- Carries two skateboard wheels, one at each end of an aluminium hanger that is cast round it and then heated to 535 °C.
- Distances are from the axle's middle. The hanger ends at 72 mm each way, and its metal grips the axle up to 71.2 mm.
- Each wheel turns on two ball bearings of 8 mm bore, which lie between 72.8 and 96.8 mm and must slip on by hand.
- A 5/16-24 UNF locknut, 5.2 mm high, seats at 97.8 mm.
- The ends may reach 115 mm at most.
- A recess in the hanger comes within 5.1 mm of the axle's centre, so the middle must stay under 9 mm across.
- Load: 500 N at 84.8 mm with a rider over one axle, 1,250 N in a landing. It must not slide in the hanger, nor turn there as its locknuts are driven or undone.
- Damp and grit; 40,000 a year.

Bending just outside the hanger settles the material. The support starts 0.8 mm inside the end face, so the lever is 13.6 mm: 1,250 x 13.6/49.1 = 346 MPa in a landing. 42CrMo4 steel at 34 HRC yields near 900 MPa, and it is tempered hotter than the hanger's 535 °C.

- **Journals:** 7.94 mm, ground after hardening, because scatter from heading could use up the 0.06 mm of play in the bearings.
- **Middle:** 8.2 mm over 110 mm, left at wire size. Its steps lie 17 mm inside the hanger, clear of the bearings.
- **Grooves:** two, 3 mm wide and 7 mm across at the bottom, 25 mm either side of the middle. The aluminium fills them and holds the axle endways.
- **Knurls:** two, straight, because round grooves do not key the axle against turning. They are 10 mm long and 8.5 mm across the crests, under the 9 mm allowed, and centred 40 mm either side of the middle. Each has 32 ribs, rolled before hardening, with valleys down to 7.8 mm. At 10 N·m on a nut, more than a nylon locknut of this size takes to drive, one knurl alone presses on the aluminium at 10,000/(4.1 x 32 x 0.35 x 10) = 22 MPa. The heat-treated casting yields above 150 MPa.
- **Ends:** 209.5 mm overall, so each end stands 1.75 mm past its nut. A 0.6 mm chamfer starts the nut, and the threads are rolled.

The part in CadQuery (millimetres):

```python
"""Axle."""

import cadquery as cq

LEAD_IN = 0.6
AXLE_D = 7.94
AXLE_L = 209.5
AXLE_WIRE_D, JOURNAL_Y = 8.2, 55  # the cast-in middle; beyond it the journals are ground, a slip fit in the 608 bearings
GROOVE_D, GROOVE_W, GROOVE_Y = 7, 3, 25  # these hold the axle endways in the casting
KNURL_D, KNURL_L, KNURL_Y = 8.5, 10, 40  # straight knurls, which keep it from turning there
KNURL_ROOT_D, KNURL_RIBS = 7.8, 32

axle = cq.Workplane("XY").cylinder(AXLE_L, AXLE_D / 2).edges("%CIRCLE").chamfer(LEAD_IN)
axle = axle.union(cq.Workplane("XY").cylinder(2 * JOURNAL_Y, AXLE_WIRE_D / 2))
for y in (-GROOVE_Y, GROOVE_Y):
    groove = (
        cq.Workplane("XY")
        .workplane(offset=y)
        .circle(AXLE_D)
        .circle(GROOVE_D / 2)
        .extrude(GROOVE_W / 2, both=True)
    )
    axle = axle.cut(groove)
for y in (-KNURL_Y, KNURL_Y):
    crests = cq.Workplane("XY", origin=(0, 0, y)).cylinder(KNURL_L, KNURL_D / 2)
    valleys = (
        cq.Workplane("XY")
        .workplane(offset=y - KNURL_L / 2)
        .polarArray(KNURL_D / 2, 0, 360, KNURL_RIBS)
        .polygon(4, KNURL_D - KNURL_ROOT_D)
        .extrude(KNURL_L)
    )
    axle = axle.union(crests).cut(valleys)

result = axle
```
